Four uprights are needed for the corners of an equipment box on a rover. They stand on a 4 mm deck and carry cross rails, panels and lid.

Measure from the deck's top, on the post's centreline. The deck has a 9 mm hole there, for a screw from below. The lid lies on the rails at 193 mm and is notched round the posts, so their tops stay bare. A 30 x 30 rail meets each post at its side, with its centreline at 178 mm. From the rail's end an M8 button-head screw stands out: head 14 mm across and 4.4 high, 5 mm hex socket, with 2.2 mm free under the head. The rail is lowered in from above and must then be tightened from outside the box.

Panels lie on the outer faces. The front and left ones are fixed with M6 screws, at heights the club may change later; the rear and right ones are bonded on with tape, once the rails are tight. Each post carries up to 190 N downward when the rover hits a bump. The air is full of dry dust.

The rail's screw head has to slide in from above and be caught, and panel screws should fit at any height. A 30 x 30 aluminium extrusion with 8 mm slots does both without machining, so the post is a sawn length of 193 mm.

The slot is 16.5 mm wide inside, which passes the 14 mm head, and its lips are 2.2 mm thick, as the screw expects. A 6.6 mm hole goes straight through the post at 178 mm. A 5 mm hex key, 5.8 across its corners, reaches the screw through it.

At the foot the 6.8 mm core is tapped M8, 24 deep, for the deck's screw.

An open top lets dust fall down the inner slots into the box. So each post gets a 30 x 30 nylon end cap, its peg pressed 8 mm into the core once the rail is in. The key's hole starts 11.7 mm below the top, so the peg clears it. The cap adds 2 mm to the post's height, within the lid's notch. The panel screws' nuts still slide below it; it is pulled off only to add a nut or to lift the rail out.

Strength doesn't decide the section: 190 N on about 340 mm² is 0.6 MPa. The slots do.

CAD program (CadQuery, mm):

```python
"""Corner post."""

import cadquery as cq

CLEAR = {2.2: 2.5, 2.9: 3.2, 3: 3.4, 4: 4.5, 5: 5.5, 6: 6.6, 6.35: 6.8, 8: 9}  # clearance hole of each screw
TOP_Z = 235
TOP_T = 3
RAIL = 20
DECK_T = 4
RAIL_Z = TOP_Z + TOP_T
DECK_Z = RAIL_Z + RAIL + DECK_T
BAR, SLOT_W, SLOT_LIP, CORE_D, CORE_TAP = 30, 8.2, 2.2, 6.8, 24
BOX_TOP = 455


def mirrored(half):
    """The points of an outline that is symmetric about u = 0, from its right half."""
    return half + [(-p[0], *p[1:]) for p in reversed(half)]


def bar(length):
    """30 x 30, slot 8, core for M8."""
    h = BAR / 2
    body = (
        cq.Workplane("XY")
        .rect(BAR, BAR)
        .extrude(length)
        .edges("|Z")
        .fillet(2)
        .faces(">Z")
        .workplane(origin=(0, 0, 0))
        .hole(CORE_D)
        .rarray(23.2, 23.2, 2, 2)
        .hole(2 * 2.1)
    )
    slot = (
        cq.Workplane("XY")
        .polyline(mirrored([(4.55, 6), (8.25, 9.7), (8.25, h - SLOT_LIP), (SLOT_W / 2, h - SLOT_LIP), (SLOT_W / 2, h)]))
        .close()
        .extrude(length)
    )
    for i in range(4):
        body = body.cut(slot.rotate((0, 0, 0), (0, 0, 1), 90 * i))
    return body


length = BOX_TOP - DECK_Z

# the core stays plain at the head, for the end cap's peg
foot = cq.Workplane("XY").circle(8 / 2).extrude(CORE_TAP)
key_hole = (
    cq.Workplane("YZ", origin=(-BAR / 2, 0, length - BAR / 2))
    .circle(CLEAR[6] / 2)
    .extrude(BAR)
)

result = bar(length).cut(foot).cut(key_hole)
```
